The robot's eyes are a glossy black band across the front of its head. It is bonded on and hides a camera.

Heights are from the floor, y from the neck's axis, front negative. The head's surface there is curved both ways: at 1,440 high it reaches y −139 in front and 87 to each side. The helmet has a recess for the band, with a ledge 6 mm wide and 1.3 deep. The recess starts at y −55 on both sides, where it runs from 1,402 to 1,451 high, and widens to about 1,384 to 1,484 in front. Below 1,424 the helmet ends and the band has nothing to be bonded to.

The camera has a wide-angle lens, 14 mm across. It looks straight ahead at 1,440 high in the middle; its front is at y −136. The band is wiped daily. 100 a year, without a tool of its own.

The band curves both ways and must match a ledge, and there's no money for a tool, so I print it in black resin, which polishes to a gloss.

Its back lies 1.25 mm under the head's surface, which leaves 0.05 mm to the ledge for the bond. Its front stands 0.6 mm proud of the helmet, so the polished face has a clean edge and a small mismatch doesn't show as a dip. That makes a wall of 1.85 mm, enough to hold its shape below 1,424, where it isn't bonded.

The outline fills the recess with a gap of 0.3 mm round it. Black resin is opaque, so the camera needs a port at 1,440 high in the middle. The lens ends 1.3 mm behind the wall, and a 6 mm hole straight through is too small for a wide angle. Its outer rim is 3 mm from the axis and 3.2 mm ahead of the lens, so it passes 86 degrees at most, and only 52 if the lens's pupil lies 3 mm deep. So the port is a cone, about 14 mm across at the back and 20 at the front, which passes 120 degrees from that same pupil. The lens shows through it; the band hides the rest of the camera.

CAD program (FreeCAD, mm):

```python
"""Visor."""

import math
import FreeCAD as App
import Part
from FreeCAD import Vector

HELMET = ((1376, 79, -136, 68, -20, 2.1, 2.1), (1400, 85, -139, 82, -20, 2.1, 2.1), (1424, 87, -139, 89, -20, 2.1, 2.1), (1450, 87, -138, 90, -20, 2.1, 2.1),
          (1482, 81, -130, 84, -20, 2.1, 2.1), (1505, 70, -116, 71, -20, 2.1, 2.1), (1525, 53, -95, 52, -20, 2, 2), (1540, 31, -64, 23, -20, 2, 2),
          (1545.5, 15, -41, 1, -20, 2, 2), (1547, 5, -27, -13, -20, 2, 2))
VISOR = {"low": ((-150, 1382), (-55, 1402)), "high": ((-55, 1451), (-85, 1466), (-115, 1478), (-150, 1486))}  # y, z
PUPIL_Y = -133  # 3 behind the front of the camera's lens
CAMERA_Z = 1440
CAMERA_PORT = 120  # degrees
FRONT = Vector(0, -1, 0)


def cone(tip, way, angle, start, end):
    """A cone that opens by angle along way, from start to end as measured from its tip."""
    slope = math.tan(math.radians(angle / 2))
    return Part.makeCone(slope * start, slope * end, end - start, tip + way * start, way)


def fine_rows(rows, count=600):
    """Rows at even steps, on curves that pass through the given ones and never overshoot them."""
    steps = [math.hypot(b[0] - a[0], max(abs(v - u) for u, v in zip(a[1:4], b[1:4]))) for a, b in zip(rows, rows[1:])]
    rates = [[(v - u) / h for u, v in zip(a, b)] for a, b, h in zip(rows, rows[1:], steps)]
    slopes = [rates[0], *([2 * p * q / (p + q) if p * q > 0 else 0 for p, q in zip(a, b)] for a, b in zip(rates, rates[1:])), rates[-1]]
    out = []
    for i in range(count):
        s, k = i * sum(steps) / (count - 1), 0
        while k < len(steps) - 1 and s > steps[k]:
            s, k = s - steps[k], k + 1
        t, h = s / steps[k], steps[k]
        out.append(tuple((1 + 2 * t) * (1 - t) ** 2 * a + t * (1 - t) ** 2 * h * p + t * t * (3 - 2 * t) * b + t * t * (t - 1) * h * q
                         for a, b, p, q in zip(rows[k], rows[k + 1], slopes[k], slopes[k + 1])))
    return out


def row_at(fine, z):
    k = next((i for i, row in enumerate(fine) if row[0] >= z), len(fine))
    k = min(max(k, 1), len(fine) - 1)
    a, b = fine[k - 1], fine[k]
    return tuple(u + (v - u) * (z - a[0]) / (b[0] - a[0]) for u, v in zip(a, b))


def rim_point(row, turn):
    """The point of a section in the direction turn (radians; 0 is the back, a quarter turn the right side)."""
    z, half, front, back, widest, n_front, n_back = row
    across, along = -math.sin(turn), math.cos(turn)
    n, reach = (n_back, back - widest) if along > 0 else (n_front, widest - front)
    size = (abs(across) ** n + abs(along) ** n) ** (-1 / n)
    return Vector(half * across * size, widest + reach * along * size, z)


def skin_point(fine, z, turn, depth):
    """The point at height z that lies depth under the skin."""
    at = z
    for _ in range(6):
        row = row_at(fine, at)
        point = rim_point(row, turn)
        along = rim_point(row, turn + 0.01) - rim_point(row, turn - 0.01)
        normal = along.cross(rim_point(row_at(fine, at + 0.5), turn) - rim_point(row_at(fine, at - 0.5), turn))
        normal.normalize()
        at = z + depth * normal.z
    point = point - normal * depth
    return Vector(point.x, point.y, z)


def heights(fine, depth, count):
    """Heights of the sections of a loft, closer where the skin lies flatter; a closed end moves in by depth."""
    picks = [round(k * (len(fine) - 1) / (count - 1)) for k in range(count)]
    pairs = [(fine[max(k - 4, 0)], fine[min(k + 4, len(fine) - 1)]) for k in picks]
    leans = [math.atan2(((a[1] - b[1]) * 2 + (a[3] - a[2]) - (b[3] - b[2])) / 4, b[0] - a[0]) for a, b in pairs]
    return [fine[k][0] - depth * math.sin(lean) for k, lean in zip(picks, leans)]


def section(fine, z, depth, count=20):
    """A closed curve that lies depth under the skin."""
    curve = Part.BSplineCurve()
    curve.interpolate(Points=[skin_point(fine, z, (k + 0.5) * math.tau / count, depth) for k in range(count)],
                      PeriodicFlag=True, Parameters=[float(k) for k in range(count + 1)])
    return Part.Wire([curve.toShape()])


def skin(rows, depth, count):
    """The solid inside the surface that lies depth under the skin of rows."""
    fine = fine_rows(rows)
    return Part.makeLoft([section(fine, z, depth) for z in heights(fine, depth, count)], True, False, False, 8)


def visor_outline():
    low = [Vector(-120, y, z) for y, z in VISOR["low"]]
    high = [Vector(-120, y, z) for y, z in VISOR["high"]]
    curve = Part.BSplineCurve()
    curve.interpolate(high)
    lines = Part.makePolygon([high[-1], *low, high[0]])
    return Part.Face(Part.Wire([curve.toShape()] + lines.Edges)).extrude(Vector(240, 0, 0))


visor = skin(HELMET, -0.6, count=26).common(visor_outline())
visor = visor.cut(skin(HELMET, 1.25, count=26))
visor = visor.cut(cone(Vector(0, PUPIL_Y, CAMERA_Z), FRONT, CAMERA_PORT, 3, 10))  # the face camera's port, clear of its wide angle

result = visor
Part.show(result)
```
